This cover closes the lower rear of a grinding robot, in front of a 3 kW blower that needs cooling air. Measure from the centreline at floor level, u to the right as seen from behind, z up.

It lies between side covers whose inner faces are at u ±448, against a frame 2 mm behind the outer face. The frame has M8 threads at u ±128 and ±380, z 295, and M5 threads at u 128 and 380, z 908, and u −128 and −380, z 720. Its 40 mm tubes run level through these threads, and upright at u 50 and ±428. All covers end at z 270 below. A cabinet door takes the space above z 740 from u −428 to +30; to its right the cover may reach z 928.

It carries:
- a 1.5 kg mains inlet at u −335, z 615: M5 at ±70, ±60, cable through a 40 mm grommet
- a camera at u 235, z 620: M5 at ±25 vertically, one lead
- two 18 mm sensors at u ±270, z 380
- a hatch 250 × 270 mm at u −105, z 555, screwed to a 5 mm frame of 266 × 286 mm that is welded inside the cover
- an M6 earth stud, welded inside at u −292, z 600.

Cable pull is taken elsewhere. 100 a year.

Nothing here needs a fold: the frame supports the sheet at eight screws, and what it carries is light. So it is a flat laser-cut piece of 2 mm DC01, which brings its face flush.

It is 895 mm wide, which leaves 0.5 mm to each side cover. The top edge is stepped: z 739 under the cabinet door and z 928 beside it, so one sheet covers both heights.

Air passes through rows of 36 × 6 mm slots, at 56 × 24 mm pitch. They fill the free areas and stop short of the inlet, camera, sensors and hatch, so every fitting seats on whole metal. On a laser the many slots cost only cutting time.

The hatch opening is 253 × 273 mm for a 1.5 mm gap all round. Frame holes are 9 and 5.5 mm, and the sensors pass through 18.4 mm holes.

The part in FreeCAD (millimetres):

```python
"""Rear sheet. X is u, Y is z, and the outer face lies on Z = 0.
The constants count places across the rear to the left, so u has the other sign."""

import FreeCAD as App
import Part
from FreeCAD import Vector

HALF = 450
HEM = 270
SKIN, SEAM = 2, 1.5  # the sheet's thickness, and the gap round the hatch
INSIDE = HALF - SKIN
SLOT, SLOT_PITCH = (36, 6), (56, 24)  # ventilation slots
DECK_Z = 275
TUBE = 40
SILL_Z = DECK_Z + TUBE / 2
END_SILL_SCREWS = (-380, -128, 128, 380)
CONTROL_CAB, MAINS_CAB = (-764.5, 928, 603, 670, 250), (199, 740, 458, 858, 223)
REAR_HATCH = (105, 555, 250, 270, [(114, 124)], [])
INLET, REAR_CAMERA = (335, 615), (-235, 620)
INLET_HOLE = 40
REAR_SENSORS, REAR_SENSOR_D = [(s * 270, 380) for s in (1, -1)], 18  # flush among the slots; their beams meet 155 behind the wall, and pass under the inlet and beside its cable
FITTING_SCREW = 25
INLET_SCREWS = [(a * 70, b * 60) for a in (-1, 1) for b in (-1, 1)]
CLEAR = {3: 3.4, 4: 4.5, 5: 5.5, 6: 6.6, 8: 9, 10: 11, 12: 13.5, 16: 17.5}
SIDES = (-1, 1)


def slot_field(u0, u1, v0, v1, keep=()):
    """Middles of the slots that fill a field, less those that touch a kept (u, v, width, height)."""
    nu, nv = int((u1 - u0 - SLOT[0]) / SLOT_PITCH[0]) + 1, int((v1 - v0 - SLOT[1]) / SLOT_PITCH[1]) + 1
    grid = [((u0 + u1) / 2 + (i - (nu - 1) / 2) * SLOT_PITCH[0], (v0 + v1) / 2 + (j - (nv - 1) / 2) * SLOT_PITCH[1]) for i in range(nu) for j in range(nv)]
    return [(u, v) for u, v in grid if all(abs(u - a) > (w + SLOT[0]) / 2 or abs(v - b) > (h + SLOT[1]) / 2 for a, b, w, h in keep)]


REAR_RAIL_SCREWS = [(y, (CONTROL_CAB[1] if y < 0 else MAINS_CAB[1]) - TUBE / 2) for y in END_SILL_SCREWS]


def holes(points, diameter):
    """Outlines of round holes."""
    return [Part.Wire(Part.makeCircle(diameter / 2, Vector(x, y, 0))) for x, y in points]


def slots(points):
    r = SLOT[1] / 2
    a = SLOT[0] / 2 - r
    slot = Part.Wire([
        Part.LineSegment(Vector(-a, -r, 0), Vector(a, -r, 0)).toShape(),
        Part.Arc(Vector(a, -r, 0), Vector(a + r, 0, 0), Vector(a, r, 0)).toShape(),
        Part.LineSegment(Vector(a, r, 0), Vector(-a, r, 0)).toShape(),
        Part.Arc(Vector(-a, r, 0), Vector(-a - r, 0, 0), Vector(-a, -r, 0)).toShape(),
    ])
    return [slot.translated(Vector(x, y, 0)) for x, y in points]


def outline(points):
    """A closed polygon."""
    return Part.makePolygon([Vector(x, y, 0) for x, y in points + points[:1]])


def opening(hatch, way=1):
    x, y = way * hatch[0], hatch[1]
    a, b = hatch[2] / 2 + SEAM, hatch[3] / 2 + SEAM
    return outline([(x - a, y - b), (x + a, y - b), (x + a, y + b), (x - a, y + b)])


u, low, high, half = MAINS_CAB[2] / 2 - MAINS_CAB[0] + 1, MAINS_CAB[1] - 1, CONTROL_CAB[1], INSIDE - 0.5
inlet, camera = (-INLET[0], INLET[1]), (-REAR_CAMERA[0], REAR_CAMERA[1])
keep = [(-REAR_HATCH[0], REAR_HATCH[1], REAR_HATCH[2] + 24, REAR_HATCH[3] + 24), (*inlet, 190, 170), (*camera, 80, 95), *[(-y, z, 30, 30) for y, z in REAR_SENSORS]]

wires = [outline([(-half, HEM), (half, HEM), (half, high), (u, high), (u, low), (-half, low)])]
wires.append(opening(REAR_HATCH, -1))
wires += slots(slot_field(76, 404, 330, 880, keep) + slot_field(-404, 24, 330, 535, keep))
wires += holes([(-y, SILL_Z) for y in END_SILL_SCREWS], CLEAR[8]) + holes([(-y, z) for y, z in REAR_RAIL_SCREWS], CLEAR[5])
wires += holes([(inlet[0] + a, inlet[1] + b) for a, b in INLET_SCREWS] + [(camera[0], camera[1] + s * FITTING_SCREW) for s in SIDES], CLEAR[5])
wires += holes([inlet], INLET_HOLE) + holes([camera], 14) + holes([(-y, z) for y, z in REAR_SENSORS], REAR_SENSOR_D + 0.4)
sheet = Part.makeFace(wires, "Part::FaceMakerBullseye").extrude(Vector(0, 0, -SKIN))

result = sheet
Part.show(result)
```
